Eight magnets need a seat on a servo motor's shaft, and this part gives it to them. It also closes their magnetic circuit.

- Shaft: seat 15.03 mm, ±0.004. The part must pass 5 N m to it without a key, and stay tight when hot.
- Magnets: 38 long, 10 wide, flat underneath and 2.7 thick at the middle, glued on, with alternating poles.
- A 0.3 mm band goes round the magnets.
- Stator: bore 35 mm. At least 0.5 mm of air must remain over the band.
- Speed: up to 6,000 rpm, both ways.
- A ring sits against each end face.
- Quantity: 2,000 a year.

Working inward from the stator gives the size: 17.5 less 0.5 of air, 0.3 of band and 2.7 of magnet leaves 14 mm to each flat. The core is thus an octagon 28 mm across flats and 38 mm long, like the magnets. Its corners are turned to 30 mm, which leaves flats 10.8 mm wide for the 10 mm magnets.

The field is steady here, so solid C45 serves and no laminations are needed. Steel also expands with the shaft and keeps its grip when hot.

The bore is reamed to 15 H6. At the loosest it is 0.015 mm tight, which presses with about 75 MPa. With friction of 0.1 that holds 0.1 x 75 x π x 15² / 2 x 37 = 98 N m, far over the 5 N m peak. Lead-ins of 0.5 mm start it on the shaft. The flats are milled half from each end after turning.

CAD program (CadQuery, mm):

```python
"""Rotor core."""

import math

import cadquery as cq

EDGE, LEAD_IN = 0.3, 0.5
POLES, CORE_AF, CORE_L, CORE_BORE = 8, 28, 38, 15
CORE_D = 30  # over the turned corners


def half_section(*points):
    """The half section of a round piece, from (diameter, z) corners."""
    return cq.Workplane("XZ").polyline([(d / 2, z) for d, z in points]).close()


def bush_section(bore, outside, length, lead=LEAD_IN):
    """A plain ring with lead-ins in its bore and broken edges."""
    return half_section((bore + 2 * lead, 0), (outside - 2 * EDGE, 0), (outside, EDGE), (outside, length - EDGE), (outside - 2 * EDGE, length),
                        (bore + 2 * lead, length), (bore, length - lead), (bore, lead))


corner_radius = CORE_AF / 2 / math.cos(math.pi / POLES)
corner_angles = [(2 * i + 1) * math.pi / POLES for i in range(POLES)]
octagon = (
    cq.Workplane("XY")
    .polyline([(corner_radius * math.cos(a), corner_radius * math.sin(a)) for a in corner_angles])
    .close()
    .extrude(CORE_L)
)

core = (
    bush_section(CORE_BORE, CORE_D, CORE_L)
    .revolve(360, (0, 0, 0), (0, 1, 0))
    .intersect(octagon)
)

result = core
```
